Each leg of a motion platform ends in universal joints. Every joint has a steel cross with four pins, and this part is one pin. The datum is the cross's end face.

- Inward: a reamed 16 mm bore in the cross. The crossing bore begins 29 mm below the face.
- Outward: a sealed needle cup without an inner ring, for a 20 mm journal. Its mouth is 1.5 mm from the face and its floor 16.05 mm.
- Load: 9 kN along the leg, either way, shared by two pins, while the joint rocks to and fro.
- Grease comes from the middle of the cross and must reach the cup through the pin.
- A worn pin has to come out of the cross from outside.
- 1,440 a year.

Needles run directly on the pin, so the journal must be hard and round while the body stays tough. I turn it from 16MnCr5, case-harden the journal and grind it to 20 mm. It is 16 mm long, which just clears the cup's floor.

The shank is 20 mm long and 0.04 mm over its bore, so it holds by its press fit alone. A groove 2 mm wide and 14 mm across lets the grinding wheel run out at the shoulder. It is also the weakest section. Half of 9 kN acts at mid-cup, 9.75 mm away: 4,500 × 9.75 = 44 N m on 233 mm³, or about 190 MPa, which a tough core bears.

One hole right through does two jobs. It carries the grease, and from 6 mm below the face it is threaded M8 for a puller.

CAD program (CadQuery, mm):

```python
"""Trunnion."""

import cadquery as cq

JOURNAL_D, JOURNAL_L, SHANK_D, SHANK_L, SHANK_PRESS, SHANK_RELIEF = 20, 16, 16, 20, 0.04, 14
PULLER_BORE, PULLER_Z = 8.5, -6  # the trunnion's grease way ends in an M8 thread for a puller

seat = SHANK_D + SHANK_PRESS
pin = (
    cq.Workplane("XZ")
    .polyline([
        (4, -SHANK_L),
        (seat / 2 - 1, -SHANK_L),
        (seat / 2, -SHANK_L + 1),
        (seat / 2, 0),
        (JOURNAL_D / 2, 0),
        (JOURNAL_D / 2, JOURNAL_L - 1),
        (JOURNAL_D / 2 - 1, JOURNAL_L),
        (PULLER_BORE / 2, JOURNAL_L),
        (PULLER_BORE / 2, PULLER_Z),
        (4, PULLER_Z),
    ])
    .close()
    .revolve(360, (0, 0), (0, 1))
)

# run-out for the grinding wheel
relief = (
    cq.Workplane("XZ")
    .center(SHANK_RELIEF / 2 + 3, -1)
    .slot2D(6, 2)
    .revolve(360, (-SHANK_RELIEF / 2 - 3, 0), (-SHANK_RELIEF / 2 - 3, 1))
)

result = pin.cut(relief)
```
